Crossed with a second 3 mm strip, this piece forms the upright main shaft of a wind-up toy, plus-shaped and 13 mm across, which carries up to 0.25 N m. Heights count from the middle of the torso: the shaft runs from -58 to +52, journals 4.25 mm long with cross holes must be set with their inner ends at ±27, discs below the lower one end at -54.5, where an O-ring of 1.2 mm cord keeps them on, and two rubber bands wind round the shaft between -18 and +18. The second strip already carries a wide neck at its top and so enters last, from above, with its own slot reaching up from the foot to -24; 20,000 shafts are built a year, by children without tools.

A plus-shaped shaft can be made from flat stock, so this half is laser-cut from 3 mm MDF, 110 mm long and 13 mm wide at its ends. Its slot is 3.25 mm wide and open at the top, because the other strip comes in from above. It ends at -24, where the other slot ends, and its mouth widens by 0.5 mm each side to help a child start it.

Between the journals the strip is 19 mm wide, and the steps at ±27 set both journals without loose sleeves. From -18 to +18 it narrows again to 13 mm, which leaves room for the wound bands and keeps them between the wider parts.

At -54.5, notches 1 mm deep and 1.3 mm high take the O-ring. The ends have 1.5 mm radii, so discs slide on easily. The torque that the crossed pair bears is to be tested.

The part in CadQuery (millimetres):

```python
"""Neck strip."""

import cadquery as cq

THIN = 3
THICK = 5
PLAY = 0.25                     # a slot over its tab
SLOT = THIN + PLAY
FLOAT = 0.5                     # end play of a shaft that runs in both plates
LEAD_IN = 1.5                   # radius at the end of a post or shaft
CORD = 1.2                      # retaining rings
NOTCH = 1                       # depth of a seat for a band or ring
TORSO_Z = 151                   # middle of the side walls
WALL_HALF = 27                  # half the room between hip plate and shoulder plate
FLANGE = 1
JOURNAL_L = SLOT
JOURNAL_H = FLANGE + JOURNAL_L
HALF, WIDE = 6.5, 9.5
SHOULDERS = 2 * (WALL_HALF + THIN - JOURNAL_L) + FLOAT      # on every shaft: they put a journal in each plate
TIP = 3.5                       # from the seat of a retaining ring to the shaft's end
SPACERS = 2 * THIN + THICK      # between a journal's flange and the gearing
LOWER_JOURNAL_Z = TORSO_Z - SHOULDERS / 2 - JOURNAL_H
DISC_Z = LOWER_JOURNAL_Z - SPACERS
RATCHET_Z = DISC_Z - JOURNAL_H - THICK
SHAFT_WASHER_Z = RATCHET_Z - THIN
SHAFT_FOOT, SHAFT_TOP = SHAFT_WASHER_Z - TIP, 203
SHAFT_LAP = 127                 # where the slots of its two strips meet
WAIST = [(WIDE, -22), (HALF, -18), (HALF, 18), (WIDE, 22)]      # room for the wound bands
WAIST_R = 2


def both_sides(*half):
    """A plate that is symmetric about the y axis, from the corners of its right half."""
    corners = [*half, *[(-x, y) for x, y in reversed(half)]]
    return cq.Workplane("XY").polyline(corners).close().extrude(THIN)


# y runs up from the middle of the torso
foot, top = SHAFT_FOOT - TORSO_Z, SHAFT_TOP - TORSO_Z
seat = SHAFT_WASHER_Z - TORSO_Z
lip = seat - (CORD + 0.1)

# this half of the main shaft has the shoulders for the two journals
shoulder = SHOULDERS / 2
strip = both_sides(
    (HALF, foot), (HALF, lip), (HALF - NOTCH, lip), (HALF - NOTCH, seat), (HALF, seat),
    (HALF, -shoulder), (WIDE, -shoulder), *WAIST, (WIDE, shoulder), (HALF, shoulder),
    (HALF, top),
)
strip = strip.edges("|Z").edges("<Y or >Y").fillet(LEAD_IN)
strip = strip.edges("|Z").filter(lambda e: abs(e.Center().y) < 23).fillet(WAIST_R)

# the slot by which two strips cross, with a lead-in at its mouth
halving = both_sides((SLOT / 2, SHAFT_LAP - TORSO_Z), (SLOT / 2, top - 1), (SLOT / 2 + 0.5, top))

result = strip.cut(halving)
```
